- Wall housing of a fused 690 V switch. It carries the whole unit and forms a sealed room with the cover.
- Datum: wall plane, box centre. The cover seats 131 mm out.
- The cover's foam bead, 5 mm wide, follows a 346 x 706 mm rectangle and bends inside each screw axis at 11.2 mm radius. Its face lies 1.5 mm beyond the seat and must be squeezed 1.5 mm.
- Cover screws: round thread 14 x 2, at x ±168, y 0 and ±348, ending 31 mm behind the seat. M6 wall screws with 10 mm heads share these axes.
- Two equipment plates: backs 14 mm out, M6 at 290 x 290 mm round y ±180.
- Cable flanges at both ends: openings 274 x 72 mm, R28, centred 70 mm out. Drain valve: 5 mm hole, lower wall.
- Load: 20.5 kg with fuses, 50 N m from the handle.
- IP56, no touchable metal, no earth.
- 2,000 a year.

With no earth and no touchable metal allowed, the box is compression-moulded in SMC, which insulates. The floor is 4 mm and the walls are about 3.3 mm, with 1° draft. Two slides form the end openings and the drain hole.

- **Columns:** the seal passes inside six hollow columns, so no screw pierces the sealed room. Each has the 14 x 2 thread in front. Behind it a bore narrows from 12.1 to 10.7 mm, which still passes a 10 mm head, down to a seat 13 mm from the wall. The weight puts about 200 N / 6 = 33 N on each wall screw.
- **Sealing tongue:** 3 x 3 mm on the rim. The bead's face lies 1.5 mm back, so the tongue squeezes it by the other 1.5 mm.
- **Plate bosses:** eight blind M6 inserts are moulded in, with 2 mm of SMC behind them, so no metal shows at the back. Cones from 36 to 14 mm diameter spread their load into the floor.

The part in build123d (millimetres):

```python
"""Box."""

from functools import cache
from build123d import *

DRAFT, BORE_DRAFT, STEEP_DRAFT = 1, 0.5, 3
EDGE_R = 1
SIDES = (-1, 1)
M6_CLEAR = 6.6
WIDTH = 360
HEIGHT = 720
RIM_Z, FLANGE_T = 131, 6
BACK_Z, FLOOR_Z = 3, 7  # floor thickness
BOX_WALL, BACK_R, FLOOR_R, BOX_CORNER_R = 3.3, 4, 3, 8  # wall thickness
COLUMN_INSET, COLUMN_D, COLUMN_DRAFT, COLUMN_INNER_R, COLUMN_BLEND = 12, 20.4, 0.75, 13.2, 6
COLUMN_ROOT_R = 3
COLUMNS = [(sx * (WIDTH / 2 - COLUMN_INSET), k * (HEIGHT / 2 - COLUMN_INSET)) for sx in SIDES for k in (-1, 0, 1)]
COLUMN_BORE, THREAD_SINK, COLUMN_THREAD_L, WALL_SEAT_Z = 12.1, 7, 29, 13  # narrower than the thread's crests, and wide enough for a head of 10 at the seat
COLUMN_THREAD = (RIM_Z - THREAD_SINK, RIM_Z - THREAD_SINK - COLUMN_THREAD_L)
SEAL_INSET, SEAL_R, SEAL_BLEND = 7, 11.2, 6.5
TONGUE_W, TONGUE_H, TONGUE_R = 3, 3, 0.5  # sealing tongue on the rim
OPENING_W, OPENING_H, OPENING_R, OPENING_Z = 274, 72, 28, 70
DRAIN_D, DRAIN_AT = 5, (132, 13)
BOSS_D, BOSS_FOOT_D = 14, 36
NUT_D = 9
NUT_L = 12
TUBE_BORE = 14.6
SCREW_D = 14
PLATE_T = 6
PLATE_Z = 20
PLATE_Y = 180
PLATE_PITCH = 290
PLATE_SCREWS = [(sx * PLATE_PITCH / 2, sy * PLATE_PITCH / 2) for sx in SIDES for sy in SIDES]
FLOOR_NUTS = [(x, y + s * PLATE_Y) for s in SIDES for x, y in PLATE_SCREWS]


def rect(w, h, r=0, at=((0, 0),), turn=0):
    with BuildSketch() as sketch:
        with Locations(*at):
            RectangleRounded(w, h, r, turn) if r else Rectangle(w, h, turn)
    return sketch.sketch


def disc(d, at=((0, 0),)):
    with BuildSketch() as sketch:
        with Locations(*at):
            Circle(d / 2)
    return sketch.sketch


def pad(sketch, z0, z1, taper=0, mode=Mode.ADD):
    """Extrudes the sketch from z0 to z1; with a taper it narrows toward z1, with a negative one it widens."""
    neutral = Plane((0, 0, z0), z_dir=(0, 0, z1 - z0))
    solids = extrude(Pos(0, 0, z0) * sketch, abs(z1 - z0), dir=neutral.z_dir, mode=Mode.PRIVATE).solids()
    if taper:
        solids = [s.draft(s.faces().filter_by(Plane.XY, reverse=True), neutral, taper) for s in solids]
    add(solids, mode=mode)


def pocket(sketch, z0, z1, taper=0):
    pad(sketch, z0, z1, taper, Mode.SUBTRACT)


def through(sketch, plane, width, mode=Mode.ADD):
    """Extrudes the sketch evenly to both sides of the plane."""
    extrude(plane * sketch, width / 2, both=True, mode=mode)


def level(part, z):
    """The edges that lie at the height z."""
    return part.edges().filter_by(lambda e: all(abs((e @ t).Z - z) < 0.001 for t in (0, 0.3, 1)))


def sharp_edges(part, sense):
    """The edges at which two faces meet in a ridge (sense 1) or in a hollow (sense -1)."""
    def sharp(edge):
        (first, along), (second, _) = sides[edge]
        return sense * first.normal_at(along @ 0.5).cross(second.normal_at(along @ 0.5)).dot(along % 0.5) > 0.2

    sides = {}
    for face in part.faces():
        for edge in face.edges():
            sides.setdefault(edge, []).append((face, edge))
    return ShapeList(edge for edge in sides if len(sides[edge]) == 2 and sharp(edge))


def inside_corners(part):
    return sharp_edges(part, -1)


@cache
def seal_line(out, radius=None, corner=None):
    """The line of the seal, moved outward by out. It passes inside each column at the given radius."""
    with BuildSketch() as sketch:
        Rectangle(WIDTH - 2 * (SEAL_INSET - out), HEIGHT - 2 * (SEAL_INSET - out))
        for x, y in COLUMNS:
            with Locations(Location((x, y), 0 if x > 0 else 180)):
                Circle(radius or SEAL_R - out, mode=Mode.SUBTRACT)
        fillet(sketch.vertices(), corner or SEAL_BLEND + out)
    return sketch.sketch


@cache
def seal_band(width):
    with BuildSketch() as sketch:
        offset(seal_line(0), width / 2, mode=Mode.ADD)
        add(seal_line(-width / 2), mode=Mode.SUBTRACT)
    return sketch.sketch


def box_room():
    with BuildPart() as room:
        pad(seal_line(-BOX_WALL, COLUMN_INNER_R, COLUMN_BLEND), RIM_Z, FLOOR_Z, DRAFT)
        fillet(level(room, FLOOR_Z), FLOOR_R)
    return room.part


flange_z, boss_z = RIM_Z - FLANGE_T, PLATE_Z - PLATE_T
with BuildPart() as box:
    pad(rect(WIDTH - 2 * SEAL_INSET, HEIGHT - 2 * SEAL_INSET, BOX_CORNER_R), flange_z, BACK_Z, DRAFT)
    fillet(level(box, BACK_Z), BACK_R)
    pad(disc(COLUMN_D, COLUMNS), flange_z, 0, COLUMN_DRAFT)
    fillet(inside_corners(box), COLUMN_ROOT_R)
    pad(disc(BOSS_D, FLOOR_NUTS), BACK_Z, 0, STEEP_DRAFT)
    pad(rect(WIDTH, HEIGHT, COLUMN_INSET), flange_z, RIM_Z, DRAFT)
    fillet(level(box, 0) + level(box, RIM_Z), EDGE_R)
    add(box_room(), mode=Mode.SUBTRACT)
    pad(seal_band(TONGUE_W), RIM_Z, RIM_Z + TONGUE_H)
    fillet(level(box, RIM_Z + TONGUE_H), TONGUE_R)
    with Locations(*[(x, y, FLOOR_Z) for x, y in FLOOR_NUTS]):
        Cone(BOSS_FOOT_D / 2, BOSS_D / 2, boss_z - FLOOR_Z, align=(Align.CENTER, Align.CENTER, Align.MIN))
    pocket(disc(NUT_D, FLOOR_NUTS), boss_z, boss_z - NUT_L)
    # The columns take the cover screws in front and the wall screws behind, both outside the seal
    pocket(disc(TUBE_BORE, COLUMNS), RIM_Z, COLUMN_THREAD[0], DRAFT)
    pocket(disc(SCREW_D, COLUMNS), *COLUMN_THREAD)
    pocket(disc(COLUMN_BORE, COLUMNS), COLUMN_THREAD[1], WALL_SEAT_Z, BORE_DRAFT)
    pocket(disc(M6_CLEAR, COLUMNS), WALL_SEAT_Z, 0, BORE_DRAFT)
    # Openings for the cable flanges, and a hole for a drain valve in the lower wall; flanges and valve are sold apart
    through(rect(OPENING_W, OPENING_H, OPENING_R, [(0, OPENING_Z)]), Plane.XZ, HEIGHT, Mode.SUBTRACT)
    through(disc(DRAIN_D, [DRAIN_AT]), Plane.XZ.offset(HEIGHT / 2 - COLUMN_INSET), 2 * BOX_WALL, Mode.SUBTRACT)

result = box.part
```
